This part links the rod eye of a spring balancer to the forked lever of a robot's arm.

Depths count from the fork's machined outer face, a 76 mm spot with three M6 threads evenly spaced on a 54 mm circle, one of them at the front with the arm upright.
- The outer cheek is bored 35 mm and reaches from 0 to 41 mm. The inner cheek, bored alike, reaches from 93 to 124 mm.
- The eye lies between 42 and 92 mm. Its bronze bush has a bore of 35.05 mm.
- The pull is 11 kN straight to the rear with the arm upright. It rises to 23 kN as the arm leans forward, and by then has swung 97° round the part. As the arm leans back, it swings 81° the other way and reaches 19 kN.
- The bush must be greased from outside, through an M10 x 1 nipple, without taking anything apart.
- The part mustn't turn or wander in the fork.

The air carries lint. We need 100 a year.

With 23 kN in double shear, the pin sees only about 13 MPa of shear. Bending decides: 23 kN / 8 x (41 + 31 + 50 + 4) mm = 0.36 kN m, which is about 86 MPa in a 35 mm section. 42CrMo4 carries that with a wide margin and makes a durable partner for bronze.

The shank is turned to 34.95 mm, so it slides into both cheeks, and it ends flush with the inner one at 124 mm. A head of 69 x 6 mm fits the machined spot. Three 6.6 mm holes take the M6 screws, which stop the pin from turning and wandering.

The head has the nipple's thread in its centre. From there an 8 mm hole runs 70 mm into the shank, and a 4 mm cross hole meets it at 67 mm, in the middle of the bush. The cross hole opens to the rear. The eye presses on the side away from the pull, so this outlet never lies at the centre of the pressure. But that holds in only one of the three positions in which the screws let the pin be fitted: in the other two the outlet is turned by 120°, into the path of the pressure, and a plain head wouldn't tell them apart. So the head's outer face has a mark on the outlet's side, a 3 mm hole drilled 1 mm deep and 30 mm from the centre. The pin is fitted with this mark to the rear.

The model, in build123d:

```python
"""Eye pin: z = 0 is the fork's outer face, depths run toward -z, and -x points to the rear."""

import math
from collections import namedtuple
from build123d import *

Seat = namedtuple("Seat", "plane d rise lead points", defaults=(0, ((0, 0),)))  # round floor on the plane, open for rise above it
Drill = namedtuple("Drill", "plane points d depth through sink", defaults=(True, 0))  # sink: the diameter of its countersink
Tap = namedtuple("Tap", "plane points d depth through pitch", defaults=(False, None))  # coarse, unless a pitch is given
Ream = namedtuple("Ream", "plane points d depth through", defaults=(False,))


def polar(radius, angle):
    return radius * math.cos(math.radians(angle)), radius * math.sin(math.radians(angle))


def circle(d, count, start=None):
    return [polar(d / 2, (180 / count if start is None else start) + k * 360 / count) for k in range(count)]


def band(bore, d, z0, z1):
    return [(bore, z0), (d, z0), (d, z1), (bore, z1)]


def on_x(x, way=1, y=0, z=0):
    return Plane((x, y, z), (0, 1, 0), (way, 0, 0))


def on_y(y, way=1, x=0, z=0):
    return Plane((x, y, z), (1, 0, 0), (0, way, 0))


def on_z(z, way=1, x=0, y=0):
    return Plane((x, y, z), (1, 0, 0), (0, 0, way))


PITCH = {3: 0.5, 4: 0.7, 5: 0.8, 6: 1, 8: 1.25, 10: 1.5, 12: 1.75, 16: 2, 20: 2.5, 24: 3}
CLEAR = {3: 3.4, 4: 4.5, 5: 5.5, 6: 6.6, 8: 9, 10: 11, 12: 13.5, 16: 17.5, 20: 22}
SLIP = 0.05
GREASE_THREAD, GREASE_PITCH = 10, 1  # DIN 71412 nipples and DIN 906 plugs


def grease_port(plane, depth, points=((0, 0),)):
    return [Tap(plane, points, GREASE_THREAD, 10, pitch=GREASE_PITCH), Drill(plane, points, 6, depth)]


BALANCER_Y = 255
BALANCER_LEVER = 265
LUG_Y = 198
EYE_PIN_D = 35
LUG_FACE = on_y(322, 1, -BALANCER_LEVER)
EYE_PIN = [(0, LUG_Y - LUG_FACE.origin.Y), (EYE_PIN_D - SLIP, LUG_Y - LUG_FACE.origin.Y), (EYE_PIN_D - SLIP, 0), (69, 0), (69, 6), (0, 6)]
CUT = Mode.SUBTRACT


def eased(outline, edge=0.5):
    """A turned outline with a lead-in chamfer on each square outside corner."""
    points = [Vector(d / 2, z) for d, z in outline]
    sense = sum(a.cross(b).Z for a, b in zip(points, points[1:] + points[:1]))
    out = []
    for a, b, c in zip(points[-1:] + points[:-1], points, points[1:] + points[:1]):
        u, v = b - a, c - b
        square = abs(u.dot(v)) < 1e-6 and u.cross(v).Z * sense > 0 and b.X > 0 and min(u.length, v.length) > 2.5 * edge
        out += [b - u.normalized() * edge, b + v.normalized() * edge] if square else [b]
    return [(2 * p.X, p.Y) for p in out]


def polygon(points, radii=0):
    """A flat face; radii is one radius for all corners, or {corner: radius}."""
    sense = sum(a[0] * b[1] - a[1] * b[0] for a, b in zip(points, [*points[1:], points[0]]))
    with BuildSketch() as sketch:
        Polygon(*(points if sense > 0 else points[::-1]), align=None)
        if isinstance(radii, dict):
            for k, radius in radii.items():
                fillet(sketch.vertices().sort_by_distance((*points[k], 0))[0], radius)
        elif radii:
            fillet(sketch.vertices(), radii)
    return sketch.sketch


def turned(outline, plane=Plane.XY, mode=Mode.ADD):
    half = Plane(plane.origin, plane.x_dir, -plane.y_dir) * polygon([(d / 2, z) for d, z in outline])
    return revolve(half, Axis(plane.origin, plane.z_dir), mode=mode)


def pitch_of(tap):
    return tap.pitch or PITCH[tap.d]


def hole_outline(cut):
    if isinstance(cut, Seat):
        lead = [(cut.d, cut.rise - cut.lead), (cut.d + 2 * cut.lead, cut.rise)] if cut.lead else [(cut.d, cut.rise)]
        return [(0, 0), (cut.d, 0), *lead, (0, cut.rise)]
    if isinstance(cut, Drill) and cut.sink:
        return [(0, 0.5), (cut.sink + 1, 0.5), (cut.d, (cut.d - cut.sink) / 2), (cut.d, -cut.depth - 1), (0, -cut.depth - 1)]
    if cut.through:
        return band(0, cut.d, -cut.depth - 1, 0.5)
    if isinstance(cut, Drill):
        return [(0, 0.5), (cut.d, 0.5), (cut.d, -cut.depth), (0, -cut.depth - 0.3 * cut.d)]
    if isinstance(cut, Ream):
        return [(0, 0.5), (cut.d, 0.5), (cut.d, -cut.depth), (cut.d - 0.5, -cut.depth), (0, -cut.depth - 0.3 * (cut.d - 0.5))]
    core, deep = cut.d - pitch_of(cut), cut.depth + 2 * pitch_of(cut)
    return [(0, 0.5), (cut.d, 0.5), (cut.d, -cut.depth), (core, -cut.depth), (core, -deep), (0, -deep - 0.3 * core)]


def solid_of(outline, plane=Plane.XY):
    with BuildPart() as piece:
        turned(outline, plane)
    return piece.part


def machine(cuts):
    """Cuts the seats, then the holes."""
    for seats in (True, False):
        tools = [(cut, solid_of(hole_outline(cut))) for cut in cuts if isinstance(cut, Seat) == seats]
        if tools:
            add([cut.plane.location * Pos(*point) * tool for cut, tool in tools for point in cut.points], mode=CUT)


EYE_PIN_CUTS = [Drill(on_z(6), circle(54, 3, 0), CLEAR[6], 6)]


def grease_way(head, d, bush, side):
    return [grease_port(on_z(head), 0)[0], Drill(on_z(head), [(0, 0)], 8, head - bush + 3, False), Drill(on_x(side * d / 2, side, 0, bush), [(0, 0)], 4, d / 2 - 3)]


EYE_GREASE = grease_way(6, EYE_PIN_D, BALANCER_Y - LUG_FACE.origin.Y, -1)
EYE_MARK = Drill(on_z(6), [(-30, 0)], 3, 1, False)  # on the grease outlet's side; the pin is fitted with it to the rear
outline = EYE_PIN
cuts = EYE_PIN_CUTS + EYE_GREASE + [EYE_MARK]

with BuildPart() as piece:
    turned(eased(outline))
    machine(cuts)

result = piece.part
```
